400 a year are needed of the part that joins a robot's steel arm to its shoulder and sets the tray level. It meets an upright end plate, 84 mm long from front to back and 30 mm high, that has on its long centre line, measured from the middle, M8 threads at ±22 mm and 5 mm dowels at ±34.5 mm that stand out 4 mm; the dowels' pitch may be a few tenths off. On its other face an upright 25 mm arm tube crosses the middle, and the arm brings 80 N down and 31 N m about the plate's normal, from a tray 398 mm ahead.

The plate repeats its neighbour's outline, 84 by 30 mm with round ends, laser-cut from 5 mm mild steel. That is thick enough to hide the 4 mm dowel ends and to weld to the tube.

Placing and clamping are kept apart. A reamed 5.02 mm hole locates the arm on one dowel. The other dowel sits in a slot of the same width with 1 mm of travel along the pitch, so a pitch error of 0.5 mm either way doesn't matter. At 69 mm apart, 0.02 mm of play moves the tray about 0.1 mm. Both are cut after the arm is welded, so weld distortion doesn't tilt the tray.

Two 9 mm holes take the M8 screws. The moment asks 31 / 0.044 = 700 N of each; 10 kN of clamping at a friction of 0.15 gives 1,500 N. Their 13 mm heads clear the tube by 3 mm.

The part in OpenSCAD (millimetres):

```openscad
// Shoulder plate. One dowel places the arm and the other, in a slot, sets it level; two screws clamp it and carry its moment.

$fn = 96;

CLEAR = 9;  // ISO 273 clearance hole for M8
THICK = 5;
SHOULDER = [84, 30];
SHOULDER_SCREWS = 44;
DOWEL = 5;
DOWEL_PITCH = 69;
DOWEL_FIT = 0.02;  // ISO 2338: this tight in the end plate, this free in the shoulder plate
DOWEL_SLOT = 1;  // one dowel has a slot along the pitch, which may so be off by half of this either way

// Slot along x, with its end centres pitch apart.
module slot(pitch, d) {
    hull()
        for (x = [-pitch / 2, pitch / 2])
            translate([x, 0]) circle(d = d);
}

module shoulder_blank() {
    difference() {
        slot(SHOULDER[0] - SHOULDER[1], SHOULDER[1]);
        for (x = [-SHOULDER_SCREWS / 2, SHOULDER_SCREWS / 2])
            translate([x, 0]) circle(d = CLEAR);
    }
}

linear_extrude(THICK)
    difference() {
        shoulder_blank();
        translate([-DOWEL_PITCH / 2, 0]) circle(d = DOWEL + DOWEL_FIT);  // reamed
        translate([DOWEL_PITCH / 2, 0]) slot(DOWEL_SLOT, DOWEL + DOWEL_FIT);  // milled
    }
```
